Cables and air hoses run through the middle of a robot's forearm joint, inside a hollow shaft that spins far faster than the joint itself. They must never touch it. Datum: the output face of the joint's gear, on the axis.
- The spinning bore is 21 mm across, from 1 to 61.5 mm behind the face, at up to about 5,050 rpm.
- The output face has a 26 mm hole. The forearm bolts against this face and has a seat there 36 mm across and 3 mm deep, with a 32 mm hole beyond.
- The forearm's screws must clamp metal to metal.
- The cables need at least 15 mm of clear bore, and slide and twist at both ends through ±270°.
- Grease may be present. Quantity: 2,000 a year.

What the cables need is a thin, smooth tube that turns only as far as the forearm does, while the shaft spins round it. I mould it in acetal, which is slippery and keeps its size in grease.

The tube is 20.4 mm outside at its root, 0.3 mm clear of the shaft all round, and tapers to 19 mm at the tip. The bore tapers the same way, from 17.6 to 16.2 mm, so the wall stays 1.4 mm and both surfaces have 0.6° of draft. It ends 64.2 mm behind the face, 2.7 mm past the last spinning edge.

A flange of 35.7 mm drops into the forearm's seat and is trapped by the gear. It is 2.8 mm thick in a 3 mm seat, so the screws' clamping force never passes through plastic. Both mouths are eased, because there the cables bend and rub.

CAD program (CadQuery, mm):

```python
"""J4 cable sleeve."""

import math
import cadquery as cq

LEAD_IN = 0.5
END_CLEAR = 0.2  # over the trapped flange, so that only the clamped faces bear
SLEEVE_4 = (20.4, 17.6, 36, 67)
SLEEVE_SEAT = 3
SLEEVE_DRAFT = 0.6
SLEEVE_FLANGE = SLEEVE_SEAT - END_CLEAR


def turned(profile):
    """A solid of revolution through (diameter, height) points."""
    return (
        cq.Workplane("XZ")
        .polyline([(d / 2, z) for d, z in profile])
        .close()
        .revolve(360, (0, 0, 0), (0, 1, 0))
    )


def sleeve(outside, bore, flange, length):
    """Lines a bore that turns round the harness; both mouths are eased. Its flange is trapped between the reducer's output and the link."""
    top = SLEEVE_FLANGE
    tip, taper = top - length, 2 * length * math.tan(math.radians(SLEEVE_DRAFT))
    throat = [(bore - taper, tip + LEAD_IN), (bore - taper + 2 * LEAD_IN, tip)]
    outer = [(outside - taper, tip), (outside, 0), (flange - 0.3, 0), (flange - 0.3, top)]
    room = [(bore + top, top), (bore, top - 1.5)]
    return turned([*throat, *outer, *room])


result = sleeve(*SLEEVE_4)
```
